- Sits fast on a motor shaft and carries the friction disc of a holding brake. The disc must slide along it freely but not turn on it.
- Datum: the shaft's shoulder, z = 0. The shaft's seat is 20.05 mm across and 10 mm long, with a 2 mm relief at the shoulder.
- The disc is phenolic, 3 mm thick at its rim and 2.4 mm at its bore, and lies at z = 4.35 to 7.35. Its bore is moulded to match the hub.
- Around the hub's rear end lies a plate with a 32 mm bore, which must not be touched.
- Holds 4.9 N m at standstill; turns at 5000 rpm otherwise.
- No key or screw can be reached once it is fitted.
- 3,000 a year.

Phenolic is weak, so the torque is spread over many teeth. Module 1 with 28 teeth gives a tip diameter of 30 mm, which clears the plate by 1 mm all round. At 14 mm radius, 4.9 N m is 350 N. Over 28 flanks of about 2.4 x 1.8 mm that is 3 MPa, and still only 12 MPa if a quarter of them bear.

The hub is shrunk on. Its bore is 20 H7, so the grip is 0.05 mm at most and 0.029 mm at least. Even the least gives about 57 MPa, and over 7.5 mm of contact that holds some 32 N m at a friction of 0.12.

At the full grip the thin ring under the teeth, 2.75 mm, sees about 415 MPa at its bore. Mild steel would yield, so I take quenched and tempered 42CrMo4. The blank is turned and bored in one chucking, and the spline is hobbed true to that bore.

The part in CadQuery (millimetres):

```python
"""Brake hub."""

import math
import cadquery as cq

LEAD_IN = 0.5
SPLINE_MODULE = 1
SPLINE_TEETH = 28
BRAKE_HUB_BORE = 20
BRAKE_HUB_L = 10


def polar(radius, angle):
    return radius * math.cos(math.radians(angle)), radius * math.sin(math.radians(angle))


def bush_section(outside, bore, length, edge=LEAD_IN):
    c = 2 * edge
    return [(bore + c, 0), (outside - c, 0), (outside, edge), (outside, length - edge), (outside - c, length), (bore + c, length), (bore, length - edge), (bore, edge)]


def spline_outline(root_d, tip_d, thicker=0.0):
    """Involute teeth of 20 degrees, the first along +x."""
    pitch_r = SPLINE_MODULE * SPLINE_TEETH / 2
    base_r = pitch_r * math.cos(math.radians(20))

    def involute(at):
        a = math.acos(min(1, base_r / at))
        return math.tan(a) - a

    def half_angle(r):
        return math.degrees((math.pi * SPLINE_MODULE / 2 + thicker) / (2 * pitch_r) + involute(pitch_r) - involute(r))

    radii, step = (root_d / 2, pitch_r, tip_d / 2), 360 / SPLINE_TEETH
    teeth = cq.Workplane("XY").moveTo(*polar(radii[0], -half_angle(radii[0])))
    for k in range(SPLINE_TEETH):
        up, down = ([polar(r, k * step + side * half_angle(r)) for r in radii] for side in (-1, 1))
        if k > 0:
            teeth = teeth.lineTo(*up[0])
        teeth = (
            teeth.threePointArc(up[1], up[2])
            .threePointArc(polar(radii[2], k * step), down[2])
            .threePointArc(down[1], down[0])
        )
    return teeth.close()


SPLINE_TIP, SPLINE_ROOT = SPLINE_MODULE * (SPLINE_TEETH + 2), SPLINE_MODULE * (SPLINE_TEETH - 2.5)

bush = (
    cq.Workplane("XZ")
    .polyline([(d / 2, z) for d, z in bush_section(SPLINE_TIP, BRAKE_HUB_BORE, BRAKE_HUB_L)])
    .close()
    .revolve(360, (0, 0, 0), (0, 1, 0))
)
hub = spline_outline(SPLINE_ROOT, SPLINE_TIP + 0.2).extrude(BRAKE_HUB_L).intersect(bush)

result = hub
```
